- Front cover of a sheet-steel switchgear box that must keep out grinding dust and spatter.
- Datum: centre of the box's open rim, seen from the front; x right, y up.
- Box: 406 × 356 mm outside.
- Gasket: foam, 6 mm thick, glued inside the lid and squeezed to 4 mm on the rim.
- Screws: three M4 × 8, from above at x = 25 and from below at x = -140 and 140. Their nuts sit in the box's sides, 7.5 mm behind the rim.
- An earth wire is fixed inside on a stud that is welded on later.
- Taken off by one person for service.
- 40 a year.

A flat cover would need screws through the front and would let dust in at its edge. I fold a skirt on all four sides, so the lid slips over the box and the screws enter from above and below, away from the seal.

It is laser-cut and bent from 1.5 mm DC01. The inside is 0.3 mm larger than the box on each side, close enough to guide it and loose enough for paint. That makes it 409.6 × 359.6 mm outside.

With the gasket squeezed to 4 mm, the nuts lie 7.5 + 4 + 1.5 = 13 mm behind the lid's front, so the 4.5 mm screw holes go there. An 18 mm skirt leaves 2.7 mm of metal beyond them. The screws fix how far the gasket is squeezed, however hard they are tightened. The rim's edges are broken by 0.3 mm for the hands that lift it off.

CAD program (build123d, mm):

```python
"""Box lid. The centre of its front is the origin and the skirt runs along +z, toward the box; x points right as in the brief, but y points down."""

from build123d import *

BOX_W = 406
BOX_H = 356
SHEET_T, LID_SKIRT, LID_GAP, LID_SCREW_AT = 1.5, 18, 0.3, 13
LID_SCREWS = [(25, 1), (-140, -1), (140, -1)]  # along the edge; top or bottom edge
CLEAR = {3: 3.4, 4: 4.5, 5: 5.5, 6: 6.6, 8: 9, 10: 11, 12: 13.5, 16: 17.5, 30: 33}
SHEET_BREAK = 0.3
UP = (Align.CENTER, Align.CENTER, Align.MIN)
DOWN = (Align.CENTER, Align.CENTER, Align.MAX)


def channel_section(plane, width, depth, radius):
    """The section of a sheet with two edges bent up."""
    with BuildSketch(plane) as bent:
        with Locations((0, depth)):
            RectangleRounded(width, 2 * depth, radius + SHEET_T)
            RectangleRounded(width - 2 * SHEET_T, 2 * depth - 2 * SHEET_T, radius, mode=Mode.SUBTRACT)
            Rectangle(width, depth, align=(Align.CENTER, Align.MIN), mode=Mode.SUBTRACT)
    return bent.sketch


def tray(width, height, depth, radius=SHEET_T):
    """A sheet with four sides bent up, which meet at their inner edges; the rim's edges are broken."""
    bend, corner = radius + SHEET_T, SHEET_T + 0.2
    extrude(channel_section(Plane.XZ, width, depth, radius), amount=height / 2 - bend, both=True)
    extrude(channel_section(Plane.YZ, height, depth, radius), amount=width / 2 - bend, both=True)
    with Locations(*[(0, s * (height - SHEET_T) / 2, bend) for s in (-1, 1)]):
        Box(width - 2 * corner, SHEET_T, depth - bend, align=UP)
    with Locations(*[(s * (width - SHEET_T) / 2, 0, bend) for s in (-1, 1)]):
        Box(SHEET_T, height - 2 * corner, depth - bend, align=UP)
    chamfer([edge for edge in edges().group_by(Axis.Z)[-1] if edge.length > 2 * SHEET_T], SHEET_BREAK)


def on_side(width, height, side, along, z):
    """A place on the outside of a tray's side ("+x", "-y", ...), with +z pointing outward."""
    s = 1 if side[0] == "+" else -1
    if side[1] == "x":
        return Location((s * width / 2, along, z), (0, 90 * s, 0))
    return Location((along, s * height / 2, z), (-90 * s, 0, 0))


def side_holes(width, height, holes):
    for side, along, z, d in holes:
        with Locations(on_side(width, height, side, along, z)):
            Cylinder(d / 2, SHEET_T, align=DOWN, mode=Mode.SUBTRACT)


LID_W, LID_H = (size + 2 * (SHEET_T + LID_GAP) for size in (BOX_W, BOX_H))
LID_HOLES = [("-y" if s > 0 else "+y", x, LID_SCREW_AT, CLEAR[4]) for x, s in LID_SCREWS]

with BuildPart() as lid:
    tray(LID_W, LID_H, LID_SKIRT)
    side_holes(LID_W, LID_H, LID_HOLES)

result = lid.part
```
